A magnet at the rear of a robot joint has to turn exactly with the output flange at the front. Design the link between them, which passes through the middle of the gears.

- z = 0 is the bottom of a 2 mm hole, 5 mm deep, in the flange's rear. A 1.5 mm vent runs on from there to the flange's front and takes the glue.
- On the way it passes through two hollow gears that turn faster than it does, with bores of 2.5 and 2.3 mm.
- A small ball bearing of 2 mm bore, from z = 45 to 47.5, steadies the rear end.
- The magnet's front face is at z = 50.5. Its holder has a 2 mm bore and is glued on.
- The sensor resolves 0.022 degrees. The only torque is bearing drag, taken as 1 N mm at most.
- It must not draw the magnet's field away from the sensor.
- Output speed is 95 rpm. Make 1,500 a year.

Diameter is settled by the holes at each end: 1.98 mm slides into the flange, bearing and holder. A sliding fit carries no torque, so glue fixes the rod in the flange and the holder. The diameter leaves 0.26 mm and 0.16 mm round the rod in the two gears, so the rod must be straight.

Twist is the risk to accuracy. Between flange and bearing about 41 mm is free. At 1 N mm the rod twists 41 / (77,000 x 1.51) = 0.35 mrad, or 0.02 degrees, about one step of the sensor.

Stainless 303 is practically non-magnetic, machines freely and does not rust. The rod is turned to length, so its end stops against the magnet, and ground over its full length for roundness and fit. The front end has a long 0.6 mm chamfer, because it is threaded blind through the bearing and both gears before it finds the flange. The rear end has 0.3 mm.

The front chamfer leaves an end face of only 0.78 mm, which enters the 1.5 mm vent until the cone meets the vent's edge, (1.5 - 0.78) / 2 = 0.36 mm beyond the hole's bottom. A rod of 50.5 mm would therefore hold the magnet 0.36 mm too far from its sensor. The rod is 50.5 + 0.36 = 50.86 mm long, from z = -0.36 to 50.5.

The part in FreeCAD (millimetres):

```python
"""Encoder rod."""

import FreeCAD as App
import Part
from FreeCAD import Vector

SEAT_PLAY = 0.02  # on the diameter, so that the rod slides into its 2 mm holes
LEAD = 0.3  # lead-in chamfer
B6808 = (40, 52, 7)
B6702 = (15, 21, 4)
DOWEL_PROUD = 3.5
FLANGE_PROUD = 1
CAP_L = 6.5
RING2_L = 14
Z_FLANGE = DOWEL_PROUD
Z_CAP = Z_FLANGE + FLANGE_PROUD
Z_RING2 = Z_CAP + CAP_L
Z_HOUSING = Z_RING2 + RING2_L
CAP_LIP = 2
FLANGE_T = FLANGE_PROUD + CAP_LIP + B6808[2]
Z_CAGE2 = Z_FLANGE + FLANGE_T
HUB_SHOULDER = 15
MAGNET_L = 10
YOKE_L = 12
DISC_T = 2
COMB_L = 2
ROTOR_STEP = 0.5
DISC_FRONT = COMB_L + YOKE_L - MAGNET_L
ROTOR_SEAT = DISC_FRONT + DISC_T + ROTOR_STEP
Z_STATOR = Z_HOUSING + HUB_SHOULDER
Z_ROTOR = Z_STATOR + MAGNET_L - COMB_L
ROTOR_MAGNET_AT = ROTOR_SEAT + B6702[2] + ROTOR_STEP
ROD_D = 2
ROD_GRIP = 5
ROD_VENT_D = 1.5
ROD_NOSE = (ROD_VENT_D - (ROD_D - SEAT_PLAY - 4 * LEAD)) / 2  # how far the front end enters the vent before its cone meets the edge
Z_ROD = Z_CAGE2 - ROD_GRIP
Z_MAGNETS = Z_ROTOR + ROTOR_MAGNET_AT
ROD_L = Z_MAGNETS - Z_ROD + ROD_NOSE

ROD_REAR = ROD_L - ROD_NOSE  # z = 0 is the bottom of the flange's hole
ROD_R = (ROD_D - SEAT_PLAY) / 2
ROD_PROFILE = [
    Vector(0, 0, -ROD_NOSE),
    Vector(ROD_R - 2 * LEAD, 0, -ROD_NOSE),
    Vector(ROD_R, 0, -ROD_NOSE + 2 * LEAD),
    Vector(ROD_R, 0, ROD_REAR - LEAD),
    Vector(ROD_R - LEAD, 0, ROD_REAR),
    Vector(0, 0, ROD_REAR),
]

section = Part.Face(Part.makePolygon(ROD_PROFILE + ROD_PROFILE[:1]))
rod = section.revolve(Vector(0, 0, 0), Vector(0, 0, 1), 360)

result = rod
Part.show(result)
```
